The lower body of a folding pocket quadcopter carries four swinging arms, a battery and a camera. 50,000 a year. Datum: body centre, ground at z 0, nose toward -y; mm.

- Upper shell: outline 145 x 36, corners R5.5, meeting at z 6.3.
- Arms: upright axes at x ±12.6, y ±66; undersides at z 3.2, tops at 13.2. Bores are 6 below, 5.6 from z 8.2 to 9.8, and 4.2 at the top, from z 12.1. Round the lower bore is a room of radius 4.5, 65° each side of the arm, up to z 8.2. Swing 90°. Stop load: 10 N at 57.9.
- Inner deck: rests on the hinges at z 15.8 and on walls at 8.7.
- Four 1.7 screws from below, on the hinge axes.
- Battery from below: 11.7 x 76.2, with ears 28 x 14.6 up to z 6.4 and a 1.4 x 1 rib on the nose end at x 2.5. Its two sprung catches, with thumb pads 10 wide, hook 0.9 over sills at z 3. The deck's two contacts reach down to z 7 at its tail end, within x ±4.1.
- Camera: 10 wide, barrel R5.4, 3 mm trunnions at y -67, z 6.3; the deck closes the upper halves of their seats. Tilts from level to 90° down. Level, its 1.8 stop pins are 4.2 from the axis, toward the tail and 20° below it. A 1.5 rubber pad behind the barrel, squeezed to 1.2, holds the tilt.
- Downward sensor: 4.8 lens at y 46, screw at y 53.6.
- Two detent springs: 0.4 strip, at y ±58.9, z 4.1.
- Lamp: 3 mm, at (3.8, -50.5).

The arms set the shape. Each hinge is a hollow post, 5.8 mm at the foot and 4 mm at the top, so the screw passes up its middle and clamps the body on the hinge itself.

A key 39° wide on the post stops the open arm: the arm's room spans 130°, which leaves 91° of swing. Ribs 12 to 13.2 mm from the middle stop the folded arms at 90°. At the open stop, 10 N x 57.9 mm over a 3.7 mm lever is 156 N. On a flank of 1.4 x 4.9 mm that is 23 MPa. Bending at the key's root, without the help of its foot, is about 40 MPa, close to the limit of ABS, so the stop is to be tested.

It is one ABS moulding that opens straight up and down. The trunnion seats are therefore half-rounds, open at the seam. Walls about 1.1 mm thick stand round the battery well, with 0.5 mm radii at their roots against cracking. The well has a slot for the battery's rib at the nose end only, so a reversed battery won't enter. A small peg at each end locates a detent spring.

CAD program (CadQuery, mm):

```python
"""Frame."""

import math
import cadquery as cq

LENGTH = 145
WIDTH = 36
CORNER_R = 5.5
BELLY_R = 4.8
BELLY, SEAM, SILL = 0.8, 6.3, 3  # heights of the belly, the seam round nose and tail, and the bays' sills
FLOOR = 1.1
RIB = 1
SKIN_DRAFT, DRAFT = 1, 0.6
SHUT_DRAFT = 3
ROOT_R, GATE_ROOM = 0.5, 0.7  # the radius at the roots of walls, and the room for a gate's vestige where pieces slide
JAMB = 15
SPINE_X, SPINE_TOP, SPINE_END = 6, 8.7, 58.6  # inner face, seam and end of the bays' back walls
FLOW_Y, FLOW_D, FLOW_Z, STATUS_AT, STATUS_Z = 46, 5, 6, (3.8, -50.5), 5.3
FLOW_SCREW = (0, 53.6)
SMALL_PILOT = 1.1
SMALL_BOSS = 3.1
MAIN_CLEAR = 1.9
HINGE_X = 12.6
HINGE_Y = 66
POST_FOOT_D, POST_D, JOURNAL_D, POST_BORE, PLAY = 5.8, 5.4, 4, 3.5, 0.2
POST_SEAT = 10.2
POST_STEP = 11.4
POST_TOP = 15.8
KEY_R = 4.4
KEY_ANGLES = (26, 65)
KEY_TOP = 8.1
DETENT_T = 0.4
DETENT_Y = 58.9
DETENT_Z = 4.1
DETENT_KEY = (1.2, 1)
DETENT_RIB = 60.45
ARM_W = 10.2
ARM_H = 10
ARM_Z = 8.2
CAMERA_W = 10
CAMERA_R = 5.4
CAMERA_Y = -67
TRUNNION_D = 3
STOP_D = 1.8
STOP_R = 4.2
STOP_ANGLE = -20
SIDE_GAP = 0.15
PACK_LIFT = 0.3  # the pack can go this much past latching
PACK_L = 76.2
PACK_SEAM = 1.8
PACK_GAP = 0.2
PACK_KEY_X, PACK_KEY, PACK_KEY_L, PACK_KEY_GAP = 2.5, 1.4, 1, 0.3  # a rib on the nose end lets the pack in one way round only, and takes the gates
EAR_X = 14
EAR_W = 14.6
EAR_TOP = 6.4
THUMB_W = 10
TERMINAL_Z = 7.2
LED_D = 3
GLUE = 0.06
CORNERS = ((1, -1), (-1, -1), (1, 1), (-1, 1))
HINGES = [(sx * HINGE_X, sy * HINGE_Y) for sx, sy in CORNERS]
ARM_FOOT = ARM_Z - ARM_H / 2
FAR = 100  # a cut that runs right out of the piece


def lean(height, angle=DRAFT):
    return height * math.tan(math.radians(angle))


def polar(r, angle):
    return r * math.cos(math.radians(angle)), r * math.sin(math.radians(angle))


def level(z0, z1, x=0, y=0):
    """The workplane at z0 that faces z1, and the sign that y has on it."""
    way = 1 if z1 > z0 else -1
    return cq.Workplane(cq.Plane((x, y, z0), (1, 0, 0), (0, 0, way))), way


def pad(x0, x1, y0, y1, z0, z1, r=0, draft=DRAFT):
    """A rib, pad or pocket that narrows from z0 to z1."""
    plane, _ = level(z0, z1, (x0 + x1) / 2, (y0 + y1) / 2)
    outline = cq.Sketch().rect(abs(x1 - x0), abs(y1 - y0))
    if r:
        outline = outline.vertices().fillet(r)
    return plane.placeSketch(outline).extrude(abs(z1 - z0), taper=draft)


def boss(points, d, z0, z1, draft=DRAFT):
    """Round bosses or holes that narrow from z0 to z1."""
    plane, way = level(z0, z1)
    return plane.pushPoints([(x, way * y) for x, y in points]).circle(d / 2).extrude(abs(z1 - z0), taper=draft)


def hole(points, d, z0, z1, lead=0.25):
    """Holes from z0 to z1, with a lead-in at z0."""
    lead_end = z0 + (1.2 if z1 > z0 else -1.2) * lead
    return boss(points, d, z0, z1, draft=0).union(boss(points, d + 2 * lead, z0, lead_end, draft=45))


def round_roots(body, z, x, y):
    """Rounds the roots of the walls that meet a floor or roof at z, within x and y of its middle."""
    return body.edges(cq.selectors.BoxSelector((-x, -y, z - 0.01), (x, y, z + 0.01))).fillet(ROOT_R)


def sector(at, r, a0, a1, z0, z1):
    """A slice of a disc that narrows upward."""
    a0, a1 = sorted((a0, a1))
    return (
        cq.Workplane("XY", origin=(at[0], at[1], z0))
        .moveTo(0, 0)
        .lineTo(*polar(r, a0))
        .threePointArc(polar(r, (a0 + a1) / 2), polar(r, a1))
        .close()
        .extrude(z1 - z0, taper=DRAFT)
    )


def belly_skin(inset=0):
    x, y = WIDTH / 2 - inset, LENGTH / 2 - inset
    return (
        pad(-x, x, -y, y, SEAM, BELLY + inset, r=CORNER_R - inset, draft=SKIN_DRAFT)
        .faces("<Z")
        .edges()
        .fillet(BELLY_R - inset)
    )


def frame_openings():
    """What the sills, the arm roots and the bays take from the belly's rim."""
    stop = HINGE_Y + ARM_W / 2 + 0.2
    tool = pad(-FAR, FAR, -stop, stop, SEAM + 1, SILL, draft=SKIN_DRAFT)
    for sx in (1, -1):
        tool = tool.union(pad(sx * (JAMB - lean(1, SHUT_DRAFT)), sx * FAR, -FAR, FAR, SEAM + 1, SILL, draft=SHUT_DRAFT))
    return tool


def pack_key(z0, z1, gap, end_gap):
    """The slot for the pack's key, with gaps beside it and at its end"""
    half, reach = PACK_KEY / 2 + gap, PACK_KEY_L + end_gap
    return pad(PACK_KEY_X - half, PACK_KEY_X + half, -PACK_L / 2 - reach, -PACK_L / 2 + 0.5, z0, z1)


def battery_well():
    gap, x = PACK_GAP, SPINE_X + 0.05
    # finger scoops under the sills, which bare the thumb pads' sides
    y, z = THUMB_W / 2 + 1.2, SILL - FLOOR
    scoops = (
        cq.Workplane("YZ")
        .polyline([(-y - z, 0), (y + z, 0), (y, z), (-y, z)])
        .close()
        .extrude(WIDTH / 2, both=True)
    )
    return (
        pad(-EAR_X - gap, EAR_X + gap, -EAR_W / 2 - gap, EAR_W / 2 + gap, 0, PACK_SEAM, r=1.2)
        .faces(">Z")
        .wires()
        .toPending()
        .extrude(EAR_TOP + PACK_LIFT + PACK_GAP + gap - PACK_SEAM, taper=SHUT_DRAFT)
        .union(pad(-x, x, -PACK_L / 2 - gap, PACK_L / 2 + gap, 0, SPINE_TOP + 1, r=1.2))
        .union(pack_key(0, SPINE_TOP + 1, PACK_KEY_GAP, GATE_ROOM))
        .union(scoops)
    )


def contact_room():
    """A notch in the well's tail wall for the battery contacts"""
    return pad(-SPINE_X + 1.1, SPINE_X - 1.1, PACK_L / 2 - 1, PACK_L / 2 + 2, SPINE_TOP + 1, TERMINAL_Z - 1, draft=SHUT_DRAFT)


def make_frame():
    floor, cheek = BELLY + FLOOR - 0.2, CAMERA_W / 2 + SIDE_GAP

    # sills for the battery catches, pads under the arms, and the camera's cheeks with the stop at 0 degrees
    pads = (
        pad(-WIDTH / 2, WIDTH / 2, -EAR_W / 2 - 1.2, EAR_W / 2 + 1.2, floor, SILL)
        .union(boss(HINGES, 2 * KEY_R + 0.6, floor, SILL))
        .union(boss(HINGES, POST_FOOT_D + 2, floor, ARM_FOOT))
    )
    stop_z = SEAM + polar(STOP_R, STOP_ANGLE)[1] - STOP_D / 2
    for sx in (1, -1):
        pads = pads.union(
            pad(sx * (cheek - 0.05), sx * (cheek + RIB), -LENGTH / 2, CAMERA_Y + 2.4, floor, SEAM)
        ).union(
            pad(sx * (cheek - 0.05), sx * (cheek + RIB), CAMERA_Y, 0.5 - SPINE_END, floor, stop_z)
        )
    pads = pads.intersect(belly_skin(FLOOR / 4))

    frame = belly_skin().cut(belly_skin(FLOOR)).cut(frame_openings())

    # back walls of the bays, round the battery well and its key's slot, with rounded roots
    frame = frame.union(
        pad(-SPINE_X - FLOOR, SPINE_X + FLOOR, -PACK_L / 2 - 1.3, PACK_L / 2 + 1.3, floor, SPINE_TOP)
    ).union(pack_key(floor, SPINE_TOP, PACK_KEY_GAP + RIB, GATE_ROOM + RIB))
    for sx, sy in CORNERS:
        frame = frame.union(
            pad(sx * (SPINE_X - 0.1), sx * (SPINE_X + FLOOR), sy * PACK_L / 2, sy * SPINE_END, floor, SPINE_TOP)
        )
    frame = round_roots(frame, BELLY + FLOOR, SPINE_X + 2, SPINE_END + 1)
    frame = frame.union(pads)

    for sx, sy in CORNERS:
        # stops the folded arm
        frame = frame.union(
            pad(sx * (SPINE_X + 0.5), sx * (HINGE_X - ARM_W / 2 + 0.06), sy * 12, sy * 13.2, floor, SPINE_TOP)
        )
        # seat of the detent spring
        frame = frame.union(
            pad(sx * 4.1, sx * (SPINE_X + 0.5), sy * (SPINE_END - RIB), sy * (SPINE_END + 0.1), floor, SPINE_TOP)
        ).union(
            pad(sx * (SPINE_X - 0.1), sx * (SPINE_X + FLOOR), sy * (SPINE_END - 0.5), sy * 60, floor, DETENT_Z)
        )
    for sy in (1, -1):
        frame = frame.union(
            pad(-3, 3, sy * (DETENT_Y + DETENT_T / 2), sy * DETENT_RIB, floor, SPINE_TOP)
        ).union(
            pad(-0.6, 0.6, sy * (DETENT_Y - 1.2), sy * (DETENT_Y + 0.5), floor, DETENT_Z + DETENT_KEY[1])
        )
    frame = frame.cut(contact_room())

    # hinge posts, hollow for the main screws, each with a key that stops the open arm
    frame = frame.union(boss(HINGES, POST_FOOT_D, floor, KEY_TOP)).union(boss(HINGES, POST_D, floor, POST_STEP))
    for sx, sy in CORNERS:
        a0, a1 = (90 - 90 * sx - sx * sy * a for a in KEY_ANGLES)
        frame = frame.union(sector((sx * HINGE_X, sy * HINGE_Y), KEY_R, a0, a1, SILL - 0.1, KEY_TOP))
    frame = (
        frame.union(boss(HINGES, JOURNAL_D + 2 * lean(POST_TOP - 0.3 - POST_STEP), POST_STEP, POST_TOP - 0.3))
        .union(boss(HINGES, JOURNAL_D, POST_TOP - 0.3, POST_TOP, draft=45))
        .cut(boss(HINGES, POST_BORE + 0.1, 0, POST_SEAT))
        .cut(boss(HINGES, MAIN_CLEAR, POST_TOP, POST_SEAT))
    )

    # camera notch, with the lower halves of the trunnion seats
    trunnions = (
        cq.Workplane("YZ")
        .center(CAMERA_Y, SEAM)
        .circle((TRUNNION_D + PLAY) / 2)
        .extrude(cheek + 1.5, both=True)
    )
    frame = frame.cut(
        pad(-cheek - 0.08, cheek + 0.08, -FAR, CAMERA_Y + CAMERA_R + 0.3, SEAM + 1, 0)
    ).cut(trunnions)

    # seats of the flow sensor and the status lamp
    frame = (
        frame.union(boss([FLOW_SCREW], SMALL_BOSS + 0.1, floor, FLOW_Z))
        .cut(hole([FLOW_SCREW], SMALL_PILOT, FLOW_Z, floor + 0.2))
        .union(boss([(0, FLOW_Y)], FLOW_D + 2, floor, SILL))
        .cut(boss([(0, FLOW_Y)], FLOW_D, SILL, 0, draft=0))
        .union(boss([STATUS_AT], 5, floor, STATUS_Z))
        .cut(hole([STATUS_AT], LED_D + GLUE, STATUS_Z, 0, 0.15))
    )
    return frame.cut(battery_well())


result = make_frame()
```
